The nose of a small quadcopter: it holds and shields the pilot's camera, and carries an action camera on top. Datum: midway between the two front posts, on the bottom plate. All in mm.

- Posts: 4 across, 13.4 to each side, 24.5 tall between two plates. The upper plate is 1.5 thick, and its ears reach 3 ahead of the posts' middles. The pod should need no screws there.
- Pilot's camera: 19 wide and high, lens 14 across. It pivots on M2 side threads 15.8 ahead and 15.3 up; the lens reaches 9.9 from the pivot, and the body 8.5 behind it. Set by hand from level to at least 30° up.
- Action camera: 60 g, pulling with 3.2 N. Its holder has two fingers 2 thick, 5 apart, on an M3 bolt 7.6 ahead and 35.3 up.
- Propeller discs of 38 radius turn 57.3 to each side, 11.6 ahead.
- Crashes nose first. 500 a year.

Hood, sleeves and fork in one piece suit sintered PA12, which is tough in all directions and needs no supports.

Each sleeve touches its post only on a short land at either end, printed at 3.91 mm and reamed to 3.97 to grip. The sleeves are drawn 24.54 mm tall, for the upper plate to nip them by 0.04. Sintering holds that height only to about 0.2, so the nip is not sure: a short sleeve is held by its lands alone, and one that stands more than 0.04 above its post must be rubbed down at its foot.

The camera's tunnel is 19.4 mm wide. A raised pad in each cheek closes it to 19.0, so the side screws clamp there and hold the tilt by friction. Round the pivot the cheeks are pocketed to 1.5 mm, thin enough to spring. At its centre the lens stays at least 2 mm behind the cheeks' front edges.

The hood tapers toward the nose and passes the propeller discs by just under 4 mm in plan. Three prongs, 2.7 mm thick, leave 2.3 mm for each finger. Ribs and blends at their feet stiffen them sideways.

The part in CadQuery (millimetres):

```python
"""Camera pod: a tapered hood that slides down the two front posts. The nose points to -y and up is +z; the brief's datum lies at (0, -36, 7)."""

import math
import cadquery as cq

PRINTED_HOLE = 2.4
POST_D = 4
POST_L = 24.5
FRONT_POST = (13.4, -36)
KEEL_H = 4.5
SOLE_T = 2.5
ARM_Z = KEEL_H + SOLE_T
SLEEVE_R, SLEEVE_RELIEF, SLEEVE_LAND = 3.2, POST_D + 0.3, 2.5
SLEEVE_BORE = POST_D - 0.09
SLEEVE_H = POST_L + 0.04  # nipped by the top plate
CAMERA_W = 19
CHEEK_GAP, FRICTION_R = 0.2, 3.5
PIVOT_Y = -51.8
PIVOT_Z = 22.3
POD_BACK, POD_CHIN, POD_NOSE, POD_NOSE_HALF, POD_FLOOR, POD_CEILING, POD_ROOF, ROOF_FRONT, CHEEK_T = -39.4, -60.7, -66.9, 11.4, 8.4, 32.3, 33.9, -53, 1.5
PRONG_T, PRONG_PITCH, FORK_Y, FORK_Z, FORK_R, FORK_HOLE = 2.7, 5, -43.6, 42.3, 4.2, 3.3


def outline(plane, origin, corners):
    """A closed wire through corners (x, y, radius), each rounded by its radius."""
    path = cq.Workplane(plane, origin=origin)
    for i, (x, y, r) in enumerate(corners):
        before, after = corners[i - 1], corners[(i + 1) % len(corners)]
        tip = cq.Vector(x, y)
        a = (cq.Vector(*before[:2]) - tip).normalized()
        b = (cq.Vector(*after[:2]) - tip).normalized()
        half = a.getAngle(b) / 2
        start, end = tip + a * (r / math.tan(half)), tip + b * (r / math.tan(half))
        path = path.lineTo(start.x, start.y) if i else path.moveTo(start.x, start.y)
        if r:
            middle = tip + (a + b).normalized() * (r / math.sin(half) - r)
            path = path.threePointArc((middle.x, middle.y), (end.x, end.y))
    return path.close()


def both_sides(half):
    return half + [(-x, y, r) for x, y, r in reversed(half)]


def post_bore():
    """The way of a post through a sleeve: a lead-in, a land, a relief and a second land."""
    r, relief, land = SLEEVE_BORE / 2, SLEEVE_RELIEF / 2, ARM_Z + SLEEVE_LAND
    lower = [(0, ARM_Z), (r + 0.3, ARM_Z), (r, ARM_Z + 0.3), (r, land), (relief, land + 0.5)]
    profile = lower + [(x, 2 * ARM_Z + SLEEVE_H - z) for x, z in reversed(lower)]
    return cq.Workplane("XZ").polyline(profile).close().revolve(360, (0, 0), (0, 1))


post_x, post_y = FRONT_POST
half, inside, rear = post_x + SLEEVE_R, CAMERA_W / 2 + CHEEK_GAP, post_y + SLEEVE_R
prong_out = PRONG_PITCH + PRONG_T / 2

plan = outline("XY", (0, 0, 0), both_sides([(POD_NOSE_HALF, POD_NOSE, 0), (half, post_y - 1, 0), (half, rear, 0)])).extrude(POD_ROOF)
pod = (
    outline("YZ", (-half, 0, 0), [(rear, ARM_Z, 0), (POD_CHIN, ARM_Z, 0), (POD_NOSE, 21, 14), (-58.5, POD_ROOF, 12), (rear, POD_ROOF, 0)])
    .extrude(2 * half)
    .intersect(plan)
)
pod = (
    pod.edges()
    .filter(lambda e: abs(e.Center().x) > inside and e.Center().y < post_y - 1.5 and e.Center().z > ARM_Z + 1)
    .fillet(1.2)
)

# the sleeves, under the ears of the top plate
pod = pod.cut(cq.Workplane("XY", origin=(0, POD_BACK, 0)).box(2 * half + 2, 10, POD_ROOF + 1, centered=(True, False, False)))
sleeve = outline(
    "XY",
    (0, 0, ARM_Z),
    [(inside, POD_BACK, 0), (half - 0.45, POD_BACK, 0), (half, post_y - 1, 0), (half, rear, SLEEVE_R - 0.1), (post_x - SLEEVE_R, rear, SLEEVE_R - 0.1)],
).extrude(SLEEVE_H)
pod = pod.union(sleeve).union(sleeve.mirror("YZ"))
for side in (1, -1):
    pod = pod.cut(post_bore().translate((side * post_x, post_y, 0)))

# the camera's tunnel, open at the top ahead of the roof
pod = pod.cut(
    outline("XZ", (0, POD_BACK, 0), both_sides([(inside, POD_FLOOR, 0.8), (inside, POD_CEILING, 2.8)])).extrude(POD_BACK - POD_NOSE)
)
pod = pod.cut(
    outline("XY", (0, 0, PIVOT_Z), both_sides([(inside, POD_NOSE, 0), (inside, ROOF_FRONT, 2.5)])).extrude(POD_ROOF - PIVOT_Z)
)

# a pocket in each cheek
pocket_plan = outline(
    "XY",
    (0, 0, 0),
    [(inside + CHEEK_T, POD_NOSE, 0), (half + 1, POD_NOSE, 0), (half + 1, -37.6, 0), (inside + CHEEK_T, -41.5, 5)],
).extrude(POD_ROOF)
pocket = (
    outline("YZ", (0, 0, 0), [(-38.9, 9, 2.8), (-58.8, 8.8, 1), (-63.6, 21, 10), (-57.2, 30.8, 8), (-38.9, 30.3, 3.5)])
    .extrude(half)
    .intersect(pocket_plan)
)
pod = pod.cut(pocket).cut(pocket.mirror("YZ"))

# the camera touches only a raised pad in the springy middle of each cheek
for side in (1, -1):
    pad = cq.Solid.makeCone(
        FRICTION_R + 0.8, FRICTION_R, CHEEK_GAP, pnt=cq.Vector(side * inside, PIVOT_Y, PIVOT_Z), dir=cq.Vector(-side, 0, 0)
    )
    pod = pod.union(cq.Workplane(obj=pad))

# the side screw's hole and two slots, through each cheek
across = (-half, 0, 0)
pod = (
    pod.cut(cq.Workplane("YZ", origin=across).moveTo(PIVOT_Y, PIVOT_Z).circle(PRINTED_HOLE / 2).extrude(2 * half))
    .cut(cq.Workplane("YZ", origin=across).moveTo(PIVOT_Y - 1.5, PIVOT_Z).slot2D(3 + 1.4, 1.4).extrude(2 * half))
    .cut(cq.Workplane("YZ", origin=across).moveTo(PIVOT_Y - 2.4, PIVOT_Z - 4.4).slot2D(1.8 + 1.8, 1.8, 90).extrude(2 * half))
)

# the action camera's fork, with a blend and a rib on each side
blade = (
    outline(
        "YZ",
        (-PRONG_T / 2, 0, 0),
        [(POD_BACK, POD_ROOF - 1, 0), (ROOF_FRONT + 1.3, POD_ROOF - 1, 0), (FORK_Y - 3.3, FORK_Z + FORK_R, FORK_R), (POD_BACK, FORK_Z + FORK_R, FORK_R - 0.1)],
    )
    .moveTo(FORK_Y, FORK_Z)
    .circle(FORK_HOLE / 2)  # for the M3 bolt of a light camera's holder, whose fingers are 2 thick
    .extrude(PRONG_T)
)
for x in (-PRONG_PITCH, 0, PRONG_PITCH):
    pod = pod.union(blade.translate((x, 0, 0)))
for start, length, run, rise, radius in ((POD_BACK, 10.6, 4, 3.6, 4.2), (-45.3, 1.2, 5.8, 4.6, 30)):
    rib = (
        cq.Workplane("XZ", origin=(0, start, 0))
        .moveTo(prong_out + run, POD_ROOF)
        .radiusArc((prong_out, POD_ROOF + rise), radius)
        .lineTo(prong_out - 1, POD_ROOF + rise)
        .lineTo(prong_out - 1, POD_ROOF - 0.5)
        .lineTo(prong_out + run, POD_ROOF - 0.5)
        .close()
        .extrude(length)
    )
    pod = pod.union(rib).union(rib.mirror("YZ"))

result = pod
```
